We need the outward-facing half of a toy dinosaur's left leg, from thigh to ankle. The leg is hollow and does not bend; the other half carries the hip joint.

Take the hip axis as origin, on the flat seam between the halves, with x to the rear.

- Other half: three sockets, 4.4 mm across and 1.1 mm deep, at (18, 14), (−31, −16) and (−11, −52). Each has a way for a 2.6 mm screw behind it.
- Foot: it is screwed to two tabs of the other half, and meets the leg on a fixed seam through (−36, −59), (−14.5, −64.5), (2.5, −62) and (28, −55). Between the middle two it dips to −74.5 as a round-cornered lobe.
- Two 1 mm motor wires come up through the lobe's floor at x = −6.

Outward there is room for 30 mm from the seam. The 550 g toy lands on its feet from 0.85 m, and children pull the leg with 90 N. Make 60,000 a year.

The outer half is what a buyer sees and what hits the floor sideways. ABS suits both: it is tough and moulds glossy. The wall is 1.8 mm throughout.

I let it bulge about 18 mm from the seam at the thigh, which gives the heavy cartoon leg and stays inside the 30 mm. It draws straight out from the seam.

The screws enter from the hidden half, so this one has three posts, 5.4 mm across with 2.05 mm pilot holes. Each has a 4.2 mm spigot, 1 mm high, that drops into its socket. The spigots locate the halves and take shear at the seam, so the screws only have to clamp.

The shell closes along the ankle seam with its own wall, standing back 0.075 mm at the flat seam as its share of the gap. The 0.7° draft widens that share to about 0.3 mm at the outermost skin, 18 mm out. Half of a 5 mm hole in the lobe's floor lets the wires through.

Skin patches on the thigh are raised 0.5 mm. They follow the draw direction and need no slides.

CAD program (FreeCAD, mm):

```python
"""Left outer leg. The hip axis stands at x = 4, z = 112 (z is up); the seam is y = 0, and outward is -y."""

import math
import FreeCAD as App
import Part
from FreeCAD import Vector

DRAFT = 0.7  # degrees on ribs, bosses and end walls
LIMB_WALL = 1.8  # legs, feet and toes
PLAY = 0.15  # a side, between moulded pieces
FAR = 45  # reach of features that end in the skin
BIG = dict(pilot=2.05, post=5.4, spigot=4.2, spigot_high=1)
SEAM_DEEP = 0.4
RELIEF = 0.5  # height of the raised spots
LEAN = 0.02
LEG = dict(count=34, spots=(6, 6), rows=(
    (11, 142), (27, 134, -8, 137, (10, 7), 2.2, 0.5), (35, 117, -25, 124, (16, 9), 2.2, 0.5), (28, 98, -39, 104, (18, 10), 2.2, 0.5),
    (12, 83, -41, 85, (17, 10), 2.2, 0.5), (2, 72, -32, 69, (13, 10), 2.2, 0.5), (11, 63, -25, 59, (13, 12), 2.3, 0.5), (18, 50, -20, 48, 16, 2.5, 0.5),
    (22, 30, -21, 30, 20, 2.6, 0.5)))
LEG_SCREWS = [(22, 126), (-27, 96), (-7, 60)]
THIGH_PATCH = [(8, 139), (0, 135), (-1, 129), (5, 122), (3, 111), (5, 98), (12, 94), (18, 100), (22, 111), (30, 116), (29, 127), (20, 137)]
THIGH_ISLAND = [(12, 133), (9, 126), (10, 118), (16, 115), (17, 121), (22, 124), (18, 130)]
THIGH_SPOTS = [((-6, 102), 7), ((0, 90), 5)]
ANKLE = [(-32, 53), (-10.5, 47.5), (-10.5, 37.5, 8), (6.5, 37.5, 8), (6.5, 50), (32, 57)]  # the seam between leg and foot, with its round lobe
ANKLE_HOLE = (-2, 5)


def running(steps):
    """The running total of the steps, from 0."""
    totals = [0]
    for step in steps:
        totals.append(totals[-1] + step)
    return totals


def span(run, s):
    """The index of the last value in a rising run that is not above s."""
    return sum(1 for value in run if value <= s) - 1


def blended(rows, count):
    """Evenly spaced sections on smooth curves through the rows. The first row is a tip."""
    pair = lambda v: v if isinstance(v, tuple) else (v, v)
    body = [[*r[:4], *pair(r[4]), *pair(r[5]), r[6]] for r in rows[1:]]
    full = [[*rows[0], *rows[0], 0, 0, *body[0][6:]], *body]
    moves = [(math.dist(a[:2], b[:2]), math.dist(a[2:4], b[2:4]), a[4] - b[4]) for a, b in zip(full, full[1:])]
    steps = [max(first, second) / 2 + math.hypot(first + second, 2 * wider) / 4 for first, second, wider in moves]
    rates = [[(v - u) / h for u, v in zip(a, b)] for a, b, h in zip(full, full[1:], steps)]
    between = [[(p * k + q * h) / (h + k) if i < 6 or p * q > 0 else 0 for i, (p, q) in enumerate(zip(a, b))]
               for a, b, h, k in zip(rates, rates[1:], steps, steps[1:])]
    rate, mid = [1.3 * v for v in rates[0]], full[0][8]
    dx, dz = rate[0] - rate[2], rate[1] - rate[3]
    tip = [dx * (1 - mid), dz * (1 - mid), -dx * mid, -dz * mid, rate[4], rate[5], 0, 0, 0]
    slopes = [tip, *between, rates[-1]]
    run, sections = running(steps), []
    for i in range(count):
        s = 1.2 + (run[-1] - 1.2) * i / (count - 1)
        k = min(span(run, s), len(steps) - 1)
        t, h = (s - run[k]) / steps[k], steps[k]
        weights = (1 + 2 * t) * (1 - t) ** 2, t * (1 - t) ** 2 * h, t * t * (3 - 2 * t), t * t * (t - 1) * h
        sections.append([sum(w * v for w, v in zip(weights, values)) for values in zip(full[k], slopes[k], full[k + 1], slopes[k + 1])])
    return sections


def outline(row, spots):
    """Points round one section: from +y over its first end to -y, and back over its second end."""
    xa, za, xb, zb, left, right, full_a, full_b, mid = row
    a, b = Vector(xa, 0, za), Vector(xb, 0, zb)
    centre, points = b + (a - b) * mid, []
    for half, end, power, way, count in ((right, a, full_a, 1, spots[0]), (-left, a, full_a, -1, spots[0]), (-left, b, full_b, 1, spots[1]),
                                         (right, b, full_b, -1, spots[1])):
        high = (end - centre).Length
        unit = [(math.cos(t) ** (2 / power), math.sin(t) ** (2 / power)) for t in (k * math.pi / 120 for k in range(61))]
        fine = [(c * half, s * (high - LEAN * c * abs(half))) for c, s in unit][::way]
        turn = [abs(math.atan2(q[1] - p[1], abs(q[0] - p[0]))) for p, q in zip(fine, fine[1:])]
        run = running(math.dist(p, q) / (high + abs(half)) + 0.2 * abs(v - u) for p, q, u, v in zip(fine, fine[1:], [turn[0], *turn], turn))
        for k in range(count):
            s = run[-1] * k / count
            i = span(run, s)
            y, h = (u + (v - u) * (s - run[i]) / (run[i + 1] - run[i]) for u, v in zip(fine[i], fine[i + 1]))
            points.append(centre + (end - centre) * (h / high) + Vector(0, y, 0))
    return points


def surface(form):
    """The form's sections as rings of (point, outward normal)."""
    net = [outline(row, form["spots"]) for row in blended(form["rows"], form["count"])]
    last, size = form["count"] - 1, len(net[0])
    normal = lambda i, j: (net[min(i + 1, last)][j] - net[max(i - 1, 0)][j]).cross(net[i][(j + 1) % size] - net[i][j - 1]).normalize()
    out = math.copysign(1, normal(last // 2, 0).y)
    return [[(net[i][j], normal(i, j) * out) for j in range(size)] for i in range(form["count"])]


def even_spline(points, periodic=False):
    """A spline edge through points, with evenly spaced parameters."""
    curve = Part.BSplineCurve()
    curve.interpolate(Points=points, PeriodicFlag=periodic, Parameters=[float(k) for k in range(len(points) + periodic)])
    return curve.toShape()


def sculpt(form, inset):
    """The outer side of a form, lofted inset under its skin. It runs a little past the parting."""
    a, b = form["spots"]
    first, last = a, 2 * a + b
    past = 3 if inset > 1.2 else 2
    arcs = [[p - n * inset for p, n in (ring[j % len(ring)] for j in range(first - past, last + past + 1))] for ring in surface(form)]
    for k in (0, -1):
        centre = sum(arcs[k], Vector()) * (1 / len(arcs[k]))
        square = sum(((p - centre).cross(q - centre) for p, q in zip(arcs[k], arcs[k][1:])), Vector()).normalize()
        arcs[k] = [p - square * (p - centre).dot(square) for p in arcs[k]]
    wires = [Part.Wire([even_spline(arc), Part.makeLine(arc[-1], arc[0])]) for arc in arcs]
    return Part.makeLoft(wires, True, False, False, 8)


def slope(degrees):
    return math.tan(math.radians(degrees))


def rounded(corners, grow, y):
    """A closed wire of corners (x, z, radius) at a height y, grown outward."""
    flat = [Vector(c[0], c[1], 0) for c in corners]
    hand = math.copysign(1, sum(p.cross(q).z for p, q in zip(flat, flat[1:] + flat[:1])))
    bends = []
    for k, (corner, p) in enumerate(zip(corners, flat)):
        into, onto = (p - flat[k - 1]).normalize(), (flat[(k + 1) % len(flat)] - p).normalize()
        p = p + Vector(into.y + onto.y, -into.x - onto.x, 0) * (hand * grow / (1 + into.dot(onto)))
        bend = [p]
        if len(corner) > 2:
            radius = corner[2] + grow * math.copysign(1, into.cross(onto).z * hand)
            half = into.getAngle(onto) / 2
            leg, rise = radius * math.tan(half), radius * (1 / math.cos(half) - 1)
            bend = [p - into * leg, p + (onto - into).normalize() * rise, p + onto * leg]
        bends.append([Vector(q.x, y, q.y) for q in bend])
    edges = []
    for a, b in zip(bends, bends[1:] + bends[:1]):
        if len(a) == 3:
            edges.append(Part.Arc(*a).toShape())
        edges.append(Part.makeLine(a[-1], b[0]))
    return Part.Wire(edges)


def turned(profile, at):
    """A profile of (radius, height) revolved about an axis along y."""
    points = [at + Vector(r, h, 0) for r, h in profile]
    return Part.Face(Part.makePolygon(points + points[:1])).revolve(at, Vector(0, 1, 0), 360)


def pilot_post(at, screw, reach=FAR):
    """The post that a screw bites in. It ends at a face, and its spigot points along +y to the screw's head."""
    high, r = screw["spigot_high"], screw["post"] / 2
    top = [(screw["spigot"] / 2, 0), (screw["spigot"] / 2 - high * slope(DRAFT), high - 0.2), (screw["spigot"] / 2 - 0.2, high)]
    deep = 8 * screw["pilot"]
    tip = screw["pilot"] / 2 - (deep + high) * slope(0.55)
    floor = [(tip, -deep), (0, -deep), (0, -reach)]
    return turned([*floor, (r + reach * slope(DRAFT), -reach), (r, 0), *top, (screw["pilot"] / 2 + 0.2, high), (screw["pilot"] / 2, high - 0.2)], at)


def blotch(points, draft=DRAFT):
    """A smooth outline through points (x, z), drawn out along -y from the parting with draft."""
    curve = Part.BSplineCurve()
    curve.interpolate(Points=[Vector(x, 0, z) for x, z in points], PeriodicFlag=True)
    line, count = curve.toShape(), 3 * len(points)
    hand = math.copysign(1, sum(a[0] * b[1] - a[1] * b[0] for a, b in zip(points, points[1:] + points[:1])))
    places = [line.getParameterByLength(line.Length * k / count) for k in range(count)]
    ring = lambda y: [line.valueAt(u) + Vector(0, -y, 0) + line.tangentAt(u).cross(Vector(0, hand * y * slope(draft), 0)) for u in places]
    return Part.makeLoft([Part.Wire([even_spline(ring(y), True)]) for y in (0, FAR)], True, True)


def hollow(skin, wall):
    """The bare half shell of a skin."""
    half_space = Part.makeBox(900, 200, 900, Vector(-450, -200, -450))
    return skin(0).common(half_space).cut(skin(wall))


def inside(skin, wall, fittings):
    """Posts and ribs, ended in the middle of the wall."""
    middle = skin(wall / 2)
    return [solid for fitting in fittings for solid in fitting.common(middle).Solids]


def ankle_cut(inset):
    """All that lies below the ankle seam."""
    level = 22
    corners = [*ANKLE, (ANKLE[-1][0], level), (ANKLE[0][0], level)]
    return Part.makeLoft([rounded(corners, inset + PLAY / 2 - y * slope(DRAFT), y) for y in (-30, 14)], True, True)


def leg_skin(inset):
    return sculpt(LEG, inset).cut(ankle_cut(inset))


def ankle_hole():
    return Part.makeCylinder(ANKLE_HOLE[1] / 2, 9, Vector(ANKLE_HOLE[0], 0, 33))


def make_left_outer_leg():
    fittings = [pilot_post(Vector(x, 0, z), BIG, 20) for x, z in LEG_SCREWS]
    posts = inside(leg_skin, LIMB_WALL, fittings)
    spots = [blotch(THIGH_PATCH).cut(blotch(THIGH_ISLAND, -DRAFT)),
             *(Part.makeCylinder(d / 2, FAR, Vector(x, 0, z), Vector(0, -1, 0)) for (x, z), d in THIGH_SPOTS)]
    over, under = sculpt(LEG, -RELIEF), sculpt(LEG, SEAM_DEEP)
    raised = [solid for spot in spots for solid in spot.common(over).cut(under).Solids]
    half = hollow(leg_skin, LIMB_WALL).fuse(posts + raised).removeSplitter()
    return half.cut(ankle_hole())


result = make_left_outer_leg()
Part.show(result)
```
